- Bearing for a hand-turned steel pinion that moves a slide along a rack on a cutting machine. Each machine has five: 5,000 a year.
- Datum: middle of the pinion's teeth, z outward along its shaft.
- Pinion: teeth 18 mm across, from z -6 to 6; shaft 9.95 mm.
- Pocket in the aluminium slide: 20 mm bore, open at z = 18, where a 0.5 mm chamfer widens it to 21 mm. Pinion and bush go in and out together by hand.
- A spring washer, up to 20 mm across, bears on the bush at z = 30. With up to 225 N it draws the pinion's teeth outward against the bush.
- An M5 thread enters the pocket from the side at z = 12.
- Outside the pocket there is room for 30 mm diameter.
- Rack force: up to 130 N across the shaft at z = 0.
- Dust, little oil, slow turning.

The shaft turns slowly, dirty and nearly dry, so a plain bearing in brass C360 suits it better than balls. The alloy also turns quickly from bar.

The bush runs from the teeth at z = 6 to the washer at z = 30. That gives 24 mm of bearing for a load that overhangs it. At 130 N the edge pressure is only about 3 MPa. The inner end face takes the spring's pull on the teeth, at under 5 MPa.

In the pocket it measures 19.95 mm, so it slips in by hand, and the 18 mm pinion passes through the same bore. Outside it grows to 24 mm, and the end face stays flat under the whole 20 mm washer. The step sets its depth: a flat ring 1 mm wide, from 21 to 23 mm across, rests on the slide. With an outside of 22 mm the step's own chamfer would end its flat at 21 mm, just where the slide's face begins. Only two edges would meet, and a push on the knob could wedge the bush into the pocket's mouth.

A groove 18.5 mm across and 5.4 mm wide, centred at z = 12, takes the tip of an M5 set screw. The screw keeps the bush in at any angle, and the burr it raises stays below the surface, so the bush still slides out.

The part in OpenSCAD (millimetres):

```openscad
// Pinion bush.

$fn = 96;
eps = 0.01;

RUN = 0.05;  // running clearance, taken off the shaft

PINION_HALF = 6;
POCKET_D = 20;
POCKET_TOP = 18;
BUSH_D = 24;
BUSH_TOP = 30;
BUSH_EDGE = 0.5;
BORE_D = 10;
BORE_EDGE = 0.4;

// a set screw in its groove keeps the bush
BUSH_LOCK_Z = 12;
BUSH_GROOVE_D = 18.5;
BUSH_GROOVE_W = 5.4;

// Half section of the stepped shaft.
// the step's flat reaches past the pocket's chamfer and rests on the slide
module shaft() {
    r = (POCKET_D - RUN) / 2;
    R = BUSH_D / 2;
    polygon([
        [0, PINION_HALF],
        [r - BUSH_EDGE, PINION_HALF],
        [r, PINION_HALF + BUSH_EDGE],
        [r, POCKET_TOP],
        [R - BUSH_EDGE, POCKET_TOP],
        [R, POCKET_TOP + BUSH_EDGE],
        [R, BUSH_TOP - BUSH_EDGE],
        [R - BUSH_EDGE, BUSH_TOP],
        [0, BUSH_TOP]
    ]);
}

// Half section of a through bore with a lead-in at each end.
module bore(d, start, end, edge) {
    r = d / 2;
    polygon([
        [-eps, start - eps],
        [r + edge, start - eps],
        [r + edge, start],
        [r, start + edge],
        [r, end - edge],
        [r + edge, end],
        [r + edge, end + eps],
        [-eps, end + eps]
    ]);
}

module groove(d, z, width) {
    translate([d / 2, z - width / 2])
        square([10, width]);
}

rotate_extrude()
    difference() {
        shaft();
        bore(BORE_D, PINION_HALF, BUSH_TOP, BORE_EDGE);
        groove(BUSH_GROOVE_D, BUSH_LOCK_Z, BUSH_GROOVE_W);
    }
```
